The swinging arm of our robot has a slip clutch round its pivot. You design the right-hand jaw, which presses on the gear and turns the arm's right side.

Along the pivot axis (x), angles from one common line:
- A friction ring, radii 16 to 19.5, ends at x 2.2. Press on it with 471 N.
- That force comes from three M3 screws with stacks of eight disc springs, 8 across and 3.8 long, on a 12 mm radius at 60, 180 and 300°. They are fitted from the right.
- The opposite jaw starts at x 2.8, with three holes 5.5 across and 4 deep, radius 12, at 0, 120 and 240°. The jaws must turn together but stay free to close up.
- The arm's plate is at x -18, 1.52 thick, with 3.2 holes at the same places. Cables pass behind the two at 120 and 240°, so nothing may stick out there.
- A fixed 10 mm shaft runs through the middle. The frame comes within 21.3 of the axis.

Your face passes 2.5 N m, and gets warm. Two a year.

Steady spring load and some heat rule out a soft print, so the drum is sintered PA12.

It is a cup, 39 across and 20.2 long, open to the right so that springs and screws go in from there. The outside matches the friction ring and leaves 1.8 mm to the frame. The closed end is a web 5 thick: each stack puts 157 N on it, and the ring spreads the sum to 1.2 MPa. A coned disc bears only on its edge, which would bite into warm PA12. So a steel M3 washer, 7 across and 0.5 thick, must go under each stack, with the end disc's inner edge towards it: that spreads the load over 29 mm², or 5.3 MPa.

Three round dogs, 5 across and 4 long, enter the other jaw's holes. Their 0.5 of play absorbs the scatter of printing, and they slide as the rings wear. At 2.5 N m each carries 69 N.

Towards the arm the wall is 2.6, with three posts inside. One takes an M3 insert. The other two end in 2.8 mm pegs, 0.1 shorter than the plate is thick, so cables pass freely; 69 N is 11 MPa of shear in a peg. The bore clears the shaft by 0.2 all round. The outside has six shallow dents.

The model, in FreeCAD:

```python
"""Drum. The clutch's right jaw. Its z is the brief's x. Dogs tie it to the opposite jaw; a screw and two pegs, just short of flush for the cables to pass, tie it to the arm's plate."""

import FreeCAD as App
import Part
from FreeCAD import Vector
from math import cos, radians, sin

FIT = 0.2
M3_CLEAR = 3.4
SHAFT_D = 10
ARM_IN = 18
ARM_T = 1.52
ROOT_SCREW_R = 12
ARM_GEAR_X = (2.5, 15.5)
DRUM_R, DRUM_DENTS, DRUM_DENT = 19.5, 6, (14, 11)
FRICTION_T = 1
FRICTION_SEAT = 0.7
DRUM_WALL = 2.6
DRUM_WEB = 5
DRUM_END = ARM_GEAR_X[0] + FRICTION_SEAT - FRICTION_T
DOG_D = 5
DOG_L = 4
PEG_D = 2.8

ORIGIN = Vector(0, 0, 0)
Z = Vector(0, 0, 1)


def polar(r, angle, z=0):
    return Vector(r * cos(radians(angle)), r * sin(radians(angle)), z)


ROOT_SCREWS = [polar(ROOT_SCREW_R, 120 * k) for k in range(3)]
TIE_SCREWS = [polar(ROOT_SCREW_R, 60 + 120 * k) for k in range(3)]

# one dent on the -x side, clear of the cylinder's seam, then turned into place
length, width = DRUM_DENT
dent = Part.makeBox(5, width, length, Vector(-DRUM_R - 1, -width / 2, (DRUM_END - ARM_IN - length) / 2))
dent = dent.makeFillet(2.5, [e for e in dent.Edges if abs(e.Length - 5) < 1e-6])
dent = dent.cut(Part.makeCylinder(DRUM_R - 0.8, 2 * ARM_IN, Vector(0, 0, -ARM_IN)))
dents = [dent.rotated(ORIGIN, Z, 48 + 360 * k / DRUM_DENTS) for k in range(DRUM_DENTS)]

drum = Part.makeCylinder(DRUM_R, ARM_IN + DRUM_END, Vector(0, 0, -ARM_IN))
drum = drum.cut(dents)

# the room for the springs
room_h = ARM_IN + DRUM_END - DRUM_WEB
room = Part.makeCylinder(DRUM_R - DRUM_WALL, room_h, Vector(0, 0, -ARM_IN))
post_r = 7.4 / 2
a = Vector(ROOT_SCREW_R, post_r, -ARM_IN)
b = Vector(ROOT_SCREW_R - post_r, 0, -ARM_IN)
c = Vector(ROOT_SCREW_R, -post_r, -ARM_IN)
d = Vector(DRUM_R, -post_r, -ARM_IN)
e = Vector(DRUM_R, post_r, -ARM_IN)
outline = Part.Wire([
    Part.Arc(a, b, c).toShape(),
    Part.LineSegment(c, d).toShape(),
    Part.LineSegment(d, e).toShape(),
    Part.LineSegment(e, a).toShape(),
])
post = Part.Face(outline).extrude(Vector(0, 0, room_h))
room = room.cut([post.rotated(ORIGIN, Z, 120 * k) for k in range(3)])
drum = drum.cut(room)

dogs = []
for spot in ROOT_SCREWS:
    dog = Part.makeCylinder(DOG_D / 2, DOG_L, spot + Vector(0, 0, DRUM_END))
    rim = [edge for edge in dog.Edges if edge.CenterOfMass.z > DRUM_END + DOG_L - 0.01]
    dogs.append(dog.makeChamfer(0.5, rim))

peg_l = ARM_T - 0.1
pegs = [Part.makeCylinder(PEG_D / 2, peg_l, spot + Vector(0, 0, -ARM_IN - peg_l)) for spot in ROOT_SCREWS[1:]]
drum = drum.fuse(dogs + pegs)

holes = [
    Part.makeCylinder(4 / 2, 6, ROOT_SCREWS[0] + Vector(0, 0, -ARM_IN)),
    Part.makeCylinder(SHAFT_D / 2 + FIT, DRUM_WEB, Vector(0, 0, DRUM_END - DRUM_WEB)),
]
for spot in TIE_SCREWS:
    holes.append(Part.makeCylinder(M3_CLEAR / 2, DRUM_WEB, spot + Vector(0, 0, DRUM_END - DRUM_WEB)))

result = drum.cut(holes)
Part.show(result)
```
